One pin carries two neighbouring fingers of a child's prosthetic hand, and a second one enters the same line from the other side, which makes 60 a year. Measured inward from the palm's outer face, it passes lugs at 0 to 5.7, 11.3 to 22.7 and 28.3 to 31.5 mm, then enters a 5 mm wide slot that it shares equally with the other pin; the lugs' holes are 6 mm in diameter with flats 4.4 mm apart, and an oblong recess of 8.4 × 4.4 mm, 1.6 mm deep, opens in the outer face. The fingers' 5 mm tongues, centred at 8.5 and 25.5 mm, swing 90° on it in round 6 mm holes and load it with up to 30 N each, and it must go in by hand, stay in and come out again for repairs.

To go in and out by hand without a separate retainer, the pin snaps. Its prongs must spring, so it is PETG rather than PLA, printed solid on one of its flats with the layers along the prongs.

The shank is 5.6 mm in diameter, 0.4 mm under the holes, and 4 mm over its flats, which key it in the lugs while the fingers turn. An 8 mm oblong head fills the recess.

The pin is 33.1 mm long. Its barbs catch 0.3 mm beyond the last lug, in the slot, where they can be squeezed and pushed back. They stand 0.3 mm over the hole's radius, so each prong closes by just that much.

The slit is 8 mm long, so solid shank still reaches 2.1 mm into the second tongue. It widens from 1 mm at its root to 3.4 mm at the tip, so that the prongs bend evenly instead of only at the root.

The part in build123d (millimetres):

```python
"""Knuckle pin."""

import math
from build123d import *

PIN_HOLE = 6
PIN_PLAY = 0.4
PIN_FLATS, PIN_HEAD = 2, 2  # a pin is so much thinner, and its head so much wider, than its hole
HEAD_LENGTH, BARB_LENGTH, BARB = 1.6, 1.6, 0.3
SLIT_WIDTH, PRONG_FLAT = 1, 0.25  # the slit at its root, and what a prong's tip keeps of the flat
SLIT_LENGTH = 8
CATCH_PLAY = 0.3
KNUCKLE_HALF = 34
PUSH_OUT_SLOT = 5
KNUCKLE_PIN_LENGTH = KNUCKLE_HALF - PUSH_OUT_SLOT / 2 + BARB_LENGTH
length = KNUCKLE_PIN_LENGTH
hole = PIN_HOLE
slit = SLIT_LENGTH
play = CATCH_PLAY

shank, barb, thick = (hole - PIN_PLAY) / 2, hole / 2 + BARB, hole - PIN_FLATS
catch = length - BARB_LENGTH + play
root, mouth = SLIT_WIDTH / 2, math.sqrt(shank ** 2 - (thick / 2) ** 2) - PRONG_FLAT
with BuildPart() as pin:
    with BuildSketch():
        Polygon((0, 0), (length, 0), (length, shank), (catch + 0.3, barb), (catch, barb), (catch, shank), (0, shank), align=None)
    revolve(axis=Axis.X)
    with BuildSketch(Plane.YZ):  # the flats; the barbs keep the shank's curve, so that their corners don't bind in the hole
        SlotOverall(2 * barb, 2 * shank)
        Rectangle(2 * barb, thick, mode=Mode.INTERSECT)
    extrude(amount=length, mode=Mode.INTERSECT)
    Box(HEAD_LENGTH, hole + PIN_HEAD, thick, align=(Align.MIN, Align.CENTER, Align.CENTER))
    with BuildSketch():
        with BuildLine():
            sides = Polyline((length - slit + root, root), (length, mouth), (length, -mouth), (length - slit + root, -root))
            ThreePointArc(sides @ 1, (length - slit, 0), sides @ 0)
        make_face()
    extrude(amount=thick, both=True, mode=Mode.SUBTRACT)

result = pin.part
```
